- One of two pivots of an analyzer's visor, and one of the faces whose friction holds the visor where it is left.
- Datum: the outer face of a steel post, 0; outward is positive. The post is 3 thick, with a 10.2 hole that has flats 8.2 apart.
- On the pin, outward from the post: friction washer 0 to 2, visor cheek 2 to 5 (hole 10.2), friction washer 5 to 7. The washers are 20 across with 10.5 bores, and turn with the visor.
- An M5 screw with nylon patch, washer and disc spring bears on the post's inner face and keeps 240 N on the stack. It is tightened again as the stack wears, by up to 0.5.
- Friction turns the pin with about 0.4 N m; it must not follow. Side load 20 N.
- The hood's inside is at 15.
- 800 a year.

The pin must slide inward as the stack wears, but never follow the visor round. So its end has two flats, 8 apart, which slide in the post; 0.4 N m on corners 6 apart is about 70 N each, which steel bears easily. The flats' play of 0.2 still lets the pin rock about 2° each way when the visor turns back; the screw's nylon patch keeps that from working it loose.

Its head is 20 across, to cover the whole washer, and 4 thick, which leaves 4 to the hood. The visor turns on a 10 mm round part. That part is 6.2 long, not 7, so its shoulder stays 0.8 off the post. The pin's end also stops 0.8 short of the post's inner face. Without these two gaps the screw would tighten against the pin or the post, and not the washers.

An M5 thread, 9 deep, leaves 1.5 of wall at the flats. It is turned from 303, which cuts cleanly and doesn't rust, and then the flats are milled.

The model, in OpenSCAD:

```openscad
// Pivot pin. z = 0 is under its head, 7 outward from the post's outer face, and z points inward.
// The visor turns on the round part, the flats slide in the post, and a screw from inside draws it in.

$fn = 96;

WALL = 3;
PIVOT_D = 10;
PIVOT_FLATS = 8;
PIVOT_HEAD = 4;
PIVOT_DRAW = 0.8;
FRICTION_D = 20;
FRICTION_T = 2;
PLATE = 3;
PITCH = 0.8;  // M5
eps = 0.01;

PIVOT_ROUND = 2 * FRICTION_T + WALL - PIVOT_DRAW;

r = PIVOT_D / 2;
end = PIVOT_ROUND + PLATE;

// A hole down from the origin, open at the top.
module bore(d, depth) {
    translate([0, 0, -depth])
        cylinder(d = d, h = depth + eps);
}

// Blind threads; the tap drill goes three pitches further.
module tapped(d, depth) {
    bore(d, depth);
    bore(d - PITCH, depth + 3 * PITCH);
}

difference() {
    rotate_extrude()
        polygon([
            [0, -PIVOT_HEAD],
            [FRICTION_D / 2, -PIVOT_HEAD],
            [FRICTION_D / 2, 0],
            [r, 0],
            [r, end - 0.3],
            [r - 0.3, end],
            [0, end]
        ]);

    for (a = [0, 180])
        rotate([0, 0, a])
            translate([-r, PIVOT_FLATS / 2, PIVOT_ROUND])
                cube([PIVOT_D, PIVOT_D - PIVOT_FLATS / 2, PLATE + eps]);

    translate([0, 0, end])
        tapped(5, 9);
}
```
